- Closes the rear of a 2.2 kW motor and carries its rear bearing. 300 a year.
- Datum: the frame's rear face; distances run rearward.
- Frame: barrel 196 mm outside, with a register bore of 184 mm, 5 mm deep. Cooling air passes outside the barrel, up to 230 mm diameter, and must stay free.
- Four M8 tie bolts on a 210 mm circle, at 45° to the vertical.
- Bearing: 52 mm outside, from 14 to 29 mm. It slides endwise against a wave spring, 3 mm high and 160 N. Radial load: about 350 N.
- The air gap is only 0.35 mm.
- Inside: windings 161 mm across reach 26 mm; the rotor's end ring, 108.5 mm across, reaches 9 mm.
- Behind: a 25 mm shaft passes out, and a fan turns from 42 mm.
- Protection IP33: against solid bodies from 2.5 mm, drips and sprayed water, not against fine dust. Condensation must drain.

The shield has to centre a rotor that runs 0.35 mm from the stator. I sand cast it in iron and turn the spigot and bearing seat true to each other. The spigot is 183.98 mm, with 0.02 mm of play in the frame.

It is a shallow bowl with a 7 mm floor, 30 mm deep inside, so the windings keep 3 mm of air, even at its rounded corner. The hub reaches inward to 12 mm, 3 mm short of the rotor's ring. That puts the bearing among the windings and keeps the motor short.

The seat is 52.02 mm, so the outer ring can slide. It runs to 32 mm, which gives the spring its 3 mm.

The rim follows the 196 mm barrel, and only four 18 mm wide ears stand in the air stream. The bolts pull 7 mm outside the barrel, so the ears are 20 mm thick.

The shaft hole is 26 mm, which leaves a 0.5 mm gap. That keeps out solid bodies from 2.5 mm, but not fine dust. A 4 mm hole in the underside drains the bowl; on an IP33 motor, an open drain need only meet IP2X.

The part in build123d (millimetres):

```python
"""End shield."""

from collections import namedtuple
from math import cos, radians, sin, tan
from build123d import *

CUT = Mode.SUBTRACT
UP = (Align.CENTER, Align.CENTER, Align.MIN)
Bearing = namedtuple("Bearing", "bore outside width")


def polar(r, angle):
    return r * cos(radians(angle)), r * sin(radians(angle))


STOCK, DRAFT, CAST_R = 3, 1, 4  # on castings
SLIP = 0.02
B6205 = Bearing(25, 52, 15)
WALL = 9
SCREW_HOLE = 9
BELL_BORE = 174
TIE_CIRCLE = 210
TIES = [polar(TIE_CIRCLE / 2, 45 + 90 * k) for k in range(4)]
SPIGOT_D, SPIGOT_L = 184, 4
WEEP_D, WEEP_Z = 4, 8  # drain hole under the end winding
JACKET_D = 240
BARREL_D = 196
SHIELD_D = 192
SHIELD_H = 37
SHIELD_WALL = 7
EAR_D = 18
EAR_T = 20
SHIELD_HUB = 68
SHIELD_BEARING_Z = 14
WAVE_H = 3
SHAFT_HOLE = 26
EAR_TURN = 193


def disc(d, z0, z1, at=((0, 0),), mode=Mode.ADD):
    with Locations(*[(u, v, z0) for u, v in at]):
        Cylinder(d / 2, z1 - z0, align=UP, mode=mode)


def bore(d, z0, z1, at=((0, 0),)):
    disc(d, z0, z1, at, CUT)


def boss(d, z0, z1, at=((0, 0),), mode=Mode.ADD, draft=2 * DRAFT):
    """A cast cone, d across at z0, that narrows toward z1."""
    radii = [d / 2, d / 2 - abs(z1 - z0) * tan(radians(draft))]
    with Locations(*[(u, v, min(z0, z1)) for u, v in at]):
        Cone(*radii[::1 if z1 > z0 else -1], abs(z1 - z0), align=UP, mode=mode)


def rounded(corners):
    """A polygon of (u, v, radius)."""
    with BuildSketch(mode=Mode.PRIVATE) as sketch:
        with BuildLine():
            Polyline([c[:2] for c in corners], close=True)
        make_face()
        for u, v, *radius in corners:
            if radius:
                fillet(vertices().sort_by_distance((u, v, 0))[0], *radius)
    return sketch.sketch


def turned(profile):
    """The solid of revolution of (r, z, radius)."""
    with BuildPart(mode=Mode.PRIVATE) as body:
        with BuildSketch(Plane.XZ):
            add(rounded(profile))
        revolve(axis=Axis.Z)
    return body.part


def drafted(sketch, z0, z1, angle=DRAFT, edge=0):
    """A cast prism that narrows upward."""
    with BuildPart(mode=Mode.PRIVATE) as body:
        with BuildSketch(Plane.XY.offset(z0)):
            add(sketch)
        extrude(amount=z1 - z0, dir=(0, 0, 1))
        draft(faces().sort_by(Axis.Z)[1:-1], Plane.XY.offset(z0), angle)
        if edge:
            fillet(faces().sort_by(Axis.Z)[-1].edges(), edge)
    return body.part


def radial(angle, r, z):
    """A place on a cylinder, with z pointing outward."""
    return Location(Plane((*polar(r, angle), z), x_dir=(0, 0, 1), z_dir=(*polar(1, angle), 0)))


def sleeve(inside, outside, length, edge=0.3):
    with BuildPart() as body:
        disc(outside, 0, length)
        bore(inside, 0, length)
        if edge:
            chamfer(edges().filter_by(GeomType.CIRCLE), edge)
    return body.part


def shield_casting():
    low, floor, seat = -SPIGOT_L - STOCK, SHIELD_H - SHIELD_WALL, SHIELD_BEARING_Z + B6205.width + WAVE_H
    with BuildPart() as casting:
        add(turned([(0, low), (SHIELD_D / 2, low), (SHIELD_D / 2 - 1.5, SHIELD_H, 14), (0, SHIELD_H)]))
        with BuildSketch(mode=Mode.PRIVATE) as flange:
            Circle(BARREL_D / 2)
            with PolarLocations(TIE_CIRCLE / 2 - EAR_D / 2, len(TIES), 45):
                SlotCenterToCenter(EAR_D, EAR_D)
            fillet(vertices().filter_by(lambda v: Vector(v).length < BARREL_D / 2 + 1 and abs(v.Y) > 1), CAST_R)
        add(drafted(flange.sketch, low, EAR_T + 2))
        add(turned([(0, low), (BELL_BORE / 2, low), (BELL_BORE / 2 - 1.5, floor, 2 * CAST_R), (SHIELD_HUB / 2 + 1, floor, CAST_R),
                    (SHIELD_HUB / 2, SHIELD_BEARING_Z - 2, 2), (0, SHIELD_BEARING_Z - 2)]), mode=CUT)
        boss(B6205.outside - 2 * STOCK, SHIELD_BEARING_Z - 2, seat - STOCK, mode=CUT)
    return casting.part


casting = shield_casting()
with BuildPart() as shield:
    add(casting)
    split(bisect_by=Plane.XY.offset(-SPIGOT_L))
    add(Pos(0, 0, -SPIGOT_L) * sleeve(SPIGOT_D - SLIP, JACKET_D, SPIGOT_L, 0), mode=CUT)
    bore(B6205.outside + SLIP, 0, SHIELD_BEARING_Z + B6205.width + WAVE_H)  # H7, the bearing floats
    bore(SHAFT_HOLE, 0, SHIELD_H)
    bore(SCREW_HOLE, 0, SHIELD_H, TIES)
    add(Pos(0, 0, EAR_T) * sleeve(EAR_TURN, JACKET_D, SHIELD_H, 0), mode=CUT)
    with Locations(radial(270, BARREL_D / 2, WEEP_Z)):
        bore(WEEP_D, -2 * WALL, 0)

result = shield.part
```
